We need a decorative ring that hides the joint between the column and the upper body of a chromed basin mixer. Take the column's top face as zero. The column is 49 mm across. The upper body's neck, also 49 mm, has its shoulder at 7.5 mm, and a plain 46 mm spigot runs down from it through the ring. Screwing the two together clamps the ring between the faces. It carries no water, but is splashed and wiped daily, and it should read as a raised band from a standing guest's view. Quantity: 20,000 a year.

The gap sets the height at 7.5 mm and the spigot sets the bore, so the freedom is in the outside. It grows from 50.5 mm at the bottom to 52 mm at the top, which stands 0.75 to 1.5 mm proud of the 49 mm neighbours and reads as a band. The upper edge is rounded by 1.2 mm for wiping. The lower outer edge stands 0.75 mm proud of the column, and a hand wiping upwards would run against it if it were sharp, so it is rounded by 0.6 mm. The flat face inside the rounding still reaches 0.2 mm beyond the column, so the ring covers the column's top face.

Brass C360 tube is the natural stock: the hole is there already, and the piece is turned and faced on both sides. It is polished and chromed all over, bore included. The bore is therefore 46.15 mm: about 25 µm of plating on bore and spigot alike takes 0.1 mm, and 0.05 mm of play remains. No thread or glue is needed, because the two faces clamp it.

The part in CadQuery (millimetres):

```python
"""Ring."""

import cadquery as cq

JOINT_D = 46
RING_H = 7.5
RING_TOP_D = 52
RING_LOW_D = 50.5
RING_TOP_R = 1.2
RING_LOW_R = 0.6
RING_BORE = JOINT_D + 0.15

ring = (
    cq.Workplane("XZ")
    .polyline([
        (RING_BORE / 2, 0),
        (RING_LOW_D / 2, 0),
        (RING_TOP_D / 2, RING_H),
        (RING_BORE / 2, RING_H),
    ])
    .close()
    .revolve(360, (0, 0, 0), (0, 1, 0))
    .faces(">Z")
    .edges(cq.selectors.RadiusNthSelector(-1))
    .fillet(RING_TOP_R)
    .faces("<Z")
    .edges(cq.selectors.RadiusNthSelector(-1))
    .fillet(RING_LOW_R)
)

result = ring
```
